The user turns this dial to set the tension of one thread on an overlocker.

The datum is the face of a steel disc on a fixed 5 mm stud; distances run outward along the stud. A coil spring, 8.4 mm outside, 10.9 mm long when free and 2.7 N/mm, stands on the disc and pushes the dial away. The dial must change the spring's length from 10.7 to 7.9 mm in a little over three quarters of a turn, with a stop at each end. A 2 mm steel pin crosses the stud at 19.5 mm and sticks out on one side to 7.7 mm from the axis.

A spring leaf with a round nose stands 16.6 mm from the axis, between 10.5 and 18.5 mm out. It needs 0.4 mm of deflection at rest and 0.9 mm between clicks. The cover's window ends at 18.0 mm, and the next bracket begins at 24.5 mm.

Dry, turned by fingertips. Four on each machine, 240,000 a year.

The fixed pin and the spring suggest a cam on the dial itself: the spring holds the cam against the pin, and turning the dial moves it along the stud. No thread or nut is needed. I mould it in acetal, which slides on steel without oil.

The cam is the end of a tube of about 5.9 to 7.8 mm radius, under the pin's tip. It rises 3.6 mm a turn, so 288 degrees give 2.88 mm and a spring force of 0.4 to 8.3 N. The part of the tube left standing forms a wall at each end of the ramp, and these are the stops.

The spring seats on a floor 5.5 mm deep in the face. The bore is 5.1 mm for the 5 mm stud.

The rim is 35 mm across, with 20 flutes 0.5 mm deep, for the fingers and the leaf. It is 12.5 mm wide and stays inside the window at both stops. Behind a 2 mm face it is hollow, with walls near 2 mm, so it cools evenly. Nine marks show the setting.

The part in CadQuery (millimetres):

```python
"""Dial. Its spring holds the face cam on its hub against a pin in the stud; the ends of the cam are its stops.

z = 0 is the dial's face, 3.8 mm out from the steel disc at the middle setting; z runs outward along the stud.
"""

import math
import cadquery as cq

DRAFT = 1
DIAL_D = 35
DIAL_W = 12.5
DIAL_SEAT = 5.5
DIAL_TURN, DIAL_BORE, CAM_LEAD, CAM_Z = 144, 5.1, 3.6, 14.65  # each way from the middle: 0.4 to 8 N on the discs


def slope(depth, draft=DRAFT):
    return abs(depth) * math.tan(math.radians(draft))


r, hub, span = DIAL_D / 2, CAM_Z - 1.7, DIAL_TURN + math.degrees(math.asin(1 / 5.9))

dial = (
    cq.Workplane("XZ")
    .polyline([
        (5.8, 0), (r - 1.8, 0), (r, 2.5), (r - 0.15, DIAL_W), (r - 2.2, DIAL_W), (r - 2.35, 2), (7.85, 2), (7.7, 18),
        (5.95, 18), (5.85, 7.5), (4.3, 7.5), (4.2, hub), (DIAL_BORE / 2, hub), (DIAL_BORE / 2, DIAL_SEAT), (5.7, DIAL_SEAT),
    ])
    .close()
    .revolve(360, (0, 0, 0), (0, 1, 0))
    .edges(cq.selectors.RadiusNthSelector(-2))  # outer rim at the top
    .fillet(0.6)
)

ramp = (
    cq.Workplane("XZ")
    .center(7, 3)
    .rect(4, 6)
    .sweep(cq.Wire.makeHelix(CAM_LEAD, CAM_LEAD * span / 180, 7), isFrenet=True)
    .rotate((0, 0, 0), (0, 0, 1), -span)
    .translate((0, 0, CAM_Z - CAM_LEAD * span / 360))
)
dial = dial.cut(ramp)

# flutes, for the finger and the detent
depth = DIAL_W + 1 - 4.5
flute = cq.Solid.makeCone(4, 4 + slope(depth), depth, cq.Vector(0, 0, 4.5), cq.Vector(0, 0, 1))
flutes = cq.Workplane("XY").polarArray(r + 3.5, 0, 360, 20).eachpoint(lambda loc: flute.moved(loc))
dial = dial.cut(flutes)

# ticks of the scale
ticks = (
    cq.Workplane("XY", origin=(0, 0, -1))
    .polarArray(r - 0.1, 18, 2 * DIAL_TURN, 9)
    .rect(2.4, 0.6)
    .extrude(3.2)
)
dial = dial.cut(ticks)

result = dial
```
